The digit counter of a pipette is stacked on the bench and then lowered into its frame as one unit. We need the base of that stack. Heights are from the frame's shelf, on which it stands, and distances from the counter's axis.

- Frame: a bore of Ø12.5 in the shelf; two upright arms, 9 mm wide, with inner faces 8.4 mm to the left and right.
- Axle: steel tube of Ø4, lower end at height 0, held upright by this part. A Ø2 push rod slides through it and on down.
- Pinion pin: steel, Ø1.5, 32 mm long, 9.1 mm behind the axis, also held here. The gear mesh depends on that distance.
- Gear plate: closes the stack at the top, forked on the same arms. The pinion pin's upper end is pressed into it, and it steadies the axle's upper end through the top drum.
- Lowest number ring: turns on this part's upper face, at 1.5 mm.
- Ejector straps: slide past 7.9 mm in front.
- Housing wall: 11.5 mm away at the nearest, 12.4 mm behind.

Only hand-dial loads. It is steamed at 121 °C. 50,000 a year.

The main job is to hold a steel tube and a steel pin upright and in the right place. PEI shrinks little and evenly in the mould and stays stiff in steam, so the 9.1 mm between axle and pinion pin is kept at their feet. A grip of 1.5 mm can't keep them parallel all the way up; the gear plate does that at the top.

The axle's hole is 3.92 mm, a press of 0.08 mm on the diameter. A lip below it stops the axle at height 0, and the 3.4 mm opening in the lip leaves the push rod 0.7 mm all round. The pinion pin is pressed into 1.46 mm.

A spigot of 12.4 mm, 0.5 mm deep, centres the disc in the shelf's bore. Two open slots, 9.16 mm wide, fit over the arms, so it can't turn and still drops in from above with the stack on it.

The plate is 1.5 mm thick and 22.6 mm across. Its front is cut flat 7.7 mm from the axis, which leaves the ejector's straps 0.2 mm. The gate is on the back edge, away from the running face.

The part in FreeCAD (millimetres):

```python
"""Counter disc."""

import FreeCAD as App
import Part
from FreeCAD import Vector

ARM_IN = 8.4
ARM_W = (9, 7, 5)  # widths of the frame's arms: the first at this disc, the others higher up
PLATE_R, PLATE_T, PLATE_FRONT, SPIGOT_R, SPIGOT_L = 11.3, 1.5, -7.7, 6.2, 0.5
PIN_D, PRESS = 1.5, 0.04  # dowels, and the interference of steel in plastics
MODULE = 0.65
RING_TEETH = 20
PINION_TEETH = 8
AXLE_D = 4
PINION_Y = MODULE * (RING_TEETH + PINION_TEETH) / 2


def forks(width):
    w = width + 0.16
    x = ARM_IN + 2.4
    return [Part.makeBox(5, w, 30, Vector(cx - 2.5, -w / 2, -15)) for cx in (-x, x)]


def counter_plate(thickness, arm_width):
    """A plate that is forked on the frame's arms and holds the pinions' pin."""
    plate = Part.makeCylinder(PLATE_R, thickness)
    front = Part.makeBox(2 * PLATE_R, PLATE_R, 30, Vector(-PLATE_R, PLATE_FRONT - PLATE_R, -15))
    pin_hole = Part.makeCylinder((PIN_D - PRESS) / 2, 30, Vector(0, PINION_Y, -15))
    for tool in [front, *forks(arm_width), pin_hole]:
        plate = plate.cut(tool)
    return plate


disc = counter_plate(PLATE_T, ARM_W[0])
spigot = Part.makeCylinder(SPIGOT_R, SPIGOT_L - 0.2, Vector(0, 0, 0.2 - SPIGOT_L))
spigot_tip = Part.makeCone(SPIGOT_R - 0.2, SPIGOT_R, 0.2, Vector(0, 0, -SPIGOT_L))
disc = disc.multiFuse([spigot, spigot_tip]).removeSplitter()
disc = disc.cut(Part.makeCylinder(AXLE_D / 2 - PRESS, PLATE_T))
disc = disc.cut(Part.makeCylinder(AXLE_D / 2 - 0.3, 30, Vector(0, 0, -15)))

result = disc
Part.show(result)
```
